At the tip of each drone arm sits a block that holds two motors. Its outer end is open and needs closing.

- End face of the block: flat, upright, 68 mm wide and 104 mm high, with a 50 mm bore in the middle, smaller holes round it, and a slit 4 mm wide that runs 18 mm in from the middle of both the top and the bottom edge.
- Four M3 threads, 7 mm deep, at ±28.5 mm across and ±46 mm up from the face's centre.
- The piece must cover every opening in the face and not stand out past its edges.
- It carries no load but propeller wash and handling.
- It has to come off for inspection with a hand tool.
- Rain, dust and sun. The need is 240 a year.

Nothing loads this piece, so it is a flat plate cut to the face's own outline, 68 × 104 mm, with 2 mm corners. That covers the bore, the smaller holes and both slits and leaves no edge to catch.

It is 2 mm 6061-T6 sheet. That is stiff enough to lie flat between screws 57 and 92 mm apart, and weighs under 40 g at the far end of the arm.

Laser cutting makes outline and holes in one pass, with no bends and no tool to pay for. The holes are 3.4 mm, the normal clearance for M3, and the four screws come out with a hex key. Tumbling takes off the burrs, and anodising protects the plate outdoors.

The model, in CadQuery:

```python
"""Pod cover. Lies flat, with the origin at the centre of the block's end face: X runs across the face, Y up it, and Z outward."""

import cadquery as cq

CLEAR = {3: 3.4, 4: 4.5, 5: 5.5, 6: 6.6, 8: 9}  # ISO 273 clearance holes
POD_W = 68
POD_H = 104
COVER_T, COVER_SCREW_Y, COVER_SCREW_Z = 2, 28.5, 46
SIGNS = (-1, 1)


def corners(x, y):
    return [(sx * x, sy * y) for sx in SIGNS for sy in SIGNS]


COVER_SCREWS = corners(COVER_SCREW_Y, COVER_SCREW_Z)

cover = (
    cq.Workplane("XY")
    .box(POD_W, POD_H, COVER_T, centered=(True, True, False))
    .edges("|Z")
    .fillet(2)
    .faces(">Z")
    .workplane(origin=(0, 0, COVER_T))
    .pushPoints(COVER_SCREWS)
    .hole(CLEAR[3])
)

result = cover
```
